Behind its lidar slot, a delivery robot needs an outer wall between skirt and deck that closes both sides and the back. The datum is the ground under the middle of the robot, with x left, y to the rear and z up. The skirt below is 450 x 690 mm in plan with 78 mm corners, and its top is at z 107.5. The deck's rim hangs down to z 178 and must not touch. Neighbouring walls meet this one at x ±225, y -40.5. Inside each side, centred at y 170, a lug 24 mm wide reaches up to z 125.5; an M4 screw from below holds its foot to the skirt's top.

At the back, centred at z 144, a service panel 220 x 54 mm lies against the inside, held by four M4 screws from outside on 202 x 34 mm; its switch and sockets fill x ±78 and 14 mm up and down. Two M16 ultrasonic sensors sit at x ±128, z 144. The electronics inside have no fan. It carries no load but knocks; 300 a year.

One strip of 1.5 mm DC01, about 1,150 mm long when flat, makes both sides and the back. It is laser cut with all its openings and then rolled at two corners to 78 mm, so it continues the skirt's outline with no seam at the back. It is welded to its neighbours at the front ends and spot welded to the two lugs, which end 0.5 mm below the cooling slots.

The wall runs from z 107.5 to z 176 and leaves 2 mm under the deck's rim. The panel's opening is 180 x 36 mm, which passes the switch and sockets and keeps a border for the panel to bear on. Sensor holes are 16.3 mm and lie on the flat, which ends at x ±147.

For cooling, each side has ten upright slots of 36 x 4 mm, about 2,800 mm² for both sides. They are too narrow for a finger and sit on the straight part of the wall.

The model, in CadQuery:

```python
"""Band rear."""

import cadquery as cq

SIDES = (1, -1)
COVER_T = 1.5
CLEAR = {3: 3.4, 4: 4.5, 5: 5.5, 6: 6.6}  # clearance holes, ISO 273
BODY_W, BODY_L, BODY_R = 450, 690, 78
SKIRT_TOP = 107.5
SLOT_X, SLOT_Y, SLOT_TOP = 72, -195, 176  # from (±SLOT_X, SLOT_Y) a neighbouring wall slants back at 45 degrees and meets this one at SLOT_END
SLOT_END = SLOT_Y + BODY_W / 2 - SLOT_X + COVER_T
PANEL_OPENING = (180, 36)
PANEL_SCREWS = (202, 34)
PANEL_Z = 144
SONAR_X = 128
SOCKET_D = 16
VENT, VENT_PITCH, VENT_COUNT, VENT_Y = (36, 4), 11, 10, 170


def half_block(w, l, r):
    """A block from y = SLOT_END to the rear, as high as the wall, with rounded rear corners."""
    return (
        cq.Workplane("XY", origin=(0, SLOT_END, SKIRT_TOP))
        .box(w, l / 2 - SLOT_END, SLOT_TOP - SKIRT_TOP, centered=(True, False, False))
        .edges("|Z and >Y")
        .fillet(r)
    )


wall = half_block(BODY_W, BODY_L, BODY_R).cut(
    half_block(BODY_W - 2 * COVER_T, BODY_L - 2 * COVER_T, BODY_R - COVER_T)
)

# the upright plane at the rear, seen from the front; it extrudes forward
rear = cq.Workplane("XZ", origin=(0, BODY_L / 2, PANEL_Z))
opening = rear.rect(*PANEL_OPENING).extrude(COVER_T).edges("|Y").fillet(5)
screws = rear.rarray(*PANEL_SCREWS, 2, 2).circle(CLEAR[4] / 2).extrude(COVER_T)
sockets = (
    rear.pushPoints([(s * SONAR_X, 0) for s in SIDES])
    .circle(SOCKET_D / 2 + 0.15)
    .extrude(COVER_T)
)
wall = wall.cut(opening).cut(screws).cut(sockets)

# air comes in by the wheels and leaves here
vents = (
    cq.Workplane("YZ", origin=(0, VENT_Y, PANEL_Z))
    .rarray(VENT_PITCH, 1, VENT_COUNT, 1)
    .slot2D(*VENT, angle=90)
    .extrude(BODY_W, both=True)
)
wall = wall.cut(vents)

result = wall
```
